A wire feeder sits on the elbow of a welding robot. Its frame is live at welding voltage, up to 80 V unloaded, and the arm is earthed. Design the piece between them.

Datum: the elbow axis (x, z) and the arm's middle plane (y).
- Shelf on the arm: machined face at z = 64, with M5 threads at x = −86 and −14, y = −16 and 32
- Feeder foot: x = −92 to −8, y = −22 to 42, 7 mm thick, with holes for M5 at x = −68 and −32, y = 20 and 34
- The wire runs 60 mm above the underside of that foot and must lie at z = 140.

The feeder weighs 4.3 kg and pushes the wire with up to 300 N. Expect metal dust and some warmth. Quantity: 300 a year.

The wire line settles the thickness: 140 − 60 − 64 = 16 mm.

Phenolic laminate insulates, takes threads and holds its shape when clamped. It comes as plate, so the pad is milled from it with no tooling.

No screw may join feeder and arm, so there are two separate sets. Four M5 screws hold the pad to the shelf. Their heads sit in counterbores 11 mm deep, on 5 mm of laminate, and end 6 mm below the live foot. The feeder's own four screws go into M5 threads in the pad. An M5 × 20 through the 7 mm foot enters 13 mm and stops 3 mm above the shelf.

The wire force tips the feeder with 300 × 0.06 = 18 Nm. Over two screws at 36 mm that is 250 N each, which is little for 13 mm of thread.

The pad is 92 × 68 mm. It stands out 4 mm past the foot on three sides and is flush on the fourth.

CAD program (OpenSCAD, mm):

```openscad
// Feeder pad. x and y are as in the brief; z = 0 is the pad's underside, which lies on the shelf at the brief's z = 64.

$fn = 96;
eps = 0.01;

M5 = 5;
M5_CLEARANCE = 5.5;
M5_COUNTERBORE = 10;

FEEDER_PAD = [-96, -4, -26, 42];  // x from and to, y from and to
FEEDER_PAD_T = 16;
FEEDER_PAD_R = 8;
PAD_SCREWS = [for (x = [-86, -14], y = [-16, 32]) [x, y]];
PAD_SCREW_GRIP = 5;
FEEDER_SCREWS = [for (x = [-68, -32], y = [20, 34]) [x, y]];

// A plate between limits [x from, x to, y from, y to]; r rounds its upright edges.
module plate(limits, t, r) {
    linear_extrude(t)
        offset(r) offset(delta = -r)
            translate([limits[0], limits[2]])
                square([limits[1] - limits[0], limits[3] - limits[2]]);
}

// Clearance holes under the heads, and counterbores above them.
module screw_holes(places, grip, t) {
    for (p = places) translate(p) {
        translate([0, 0, -eps])
            cylinder(d = M5_CLEARANCE, h = grip + 2 * eps);
        translate([0, 0, grip])
            cylinder(d = M5_COUNTERBORE, h = t - grip + eps);
    }
}

// Through threads, plain at their major diameter.
module tap(places, size, t) {
    for (p = places) translate(p)
        translate([0, 0, -eps])
            cylinder(d = size, h = t + 2 * eps);
}

difference() {
    plate(FEEDER_PAD, FEEDER_PAD_T, FEEDER_PAD_R);
    screw_holes(PAD_SCREWS, PAD_SCREW_GRIP, FEEDER_PAD_T);
    tap(FEEDER_SCREWS, M5, FEEDER_PAD_T);
}
```
